- The job: join the front and rear pillars of a tractor cab above each doorway, and carry the roof's edge.
- Measure forward from the rear pillar's front face, and down from the roof's underside.
- The rear pillar is upright. The front pillar's rear face is 790 mm forward at roof level and leans 14°, further forward as it goes down.
- Both pillars are 50 mm square tubes with 3 mm walls, in line with each other. The side skin lies on their outer faces, and its door edge is 40 mm down.
- A cross tube, 30 wide and 40 high, meets the inner face 660 mm forward, its top against the roof.
- Roof, rack and sensors weigh about 65 kg. At three times gravity, shared by two sides, that is about 1 kN; take it at mid-span.
- Painted with the cab, used outdoors. 300 a year.

A rectangular tube of 50 × 40 × 3 mm suits every neighbour. Its 50 mm width brings both sides flush with the pillars, so the skin lies flat. Its 40 mm height ends at the door edge and matches the cross tube.

Strength is not the issue. With 1 kN in the middle of 795 mm, the bending moment is 199 Nm. The section modulus is about 5,800 mm³, which gives some 34 MPa. S235 is ample and welds easily to the pillars.

The piece is sawn from stock tube. One end is square for the upright pillar and the other is cut at 14° for the leaning one, so both close without a wide weld gap. Length at mid-height is 795 mm. The tube is symmetrical side to side, so one piece serves left and right.

The model, in OpenSCAD:

```openscad
// Header. z runs forward from the rear pillar's front face, and x down from the tube's mid-height, 20 mm under the roof.
// ROOF_FRONT and POST_X, the rear pillar's middle, count forward from the tractor's rear axle.

$fn = 96;

CAB_T = 3;
ROOF_FRONT = 745;
RAKE = 14;
POST = 50;
POST_X = -125;
HEADER_H = 40;

PILLAR_TOP_X = ROOF_FRONT - (CAB_T + POST / 2) / cos(RAKE);
HEADER_L = PILLAR_TOP_X - POST / 2 / cos(RAKE) + HEADER_H / 2 * tan(RAKE) - POST_X - POST / 2;

module rounded_rectangle(w, h, r) {
    offset(r = r)
        square([w - 2 * r, h - 2 * r], center = true);
}

// Rectangular tube along z, from 0.
module box_section(w, h, wall, length) {
    linear_extrude(length)
        difference() {
            rounded_rectangle(w, h, 1.5 * wall);
            rounded_rectangle(w - 2 * wall, h - 2 * wall, 0.5 * wall);
        }
}

difference() {
    box_section(HEADER_H, POST, 3, HEADER_L + POST);
    // Front end, cut to the rake
    translate([0, 0, HEADER_L])
        rotate([0, -RAKE, 0])
            translate([-POST, -POST, 0])
                cube(2 * POST);
}
```
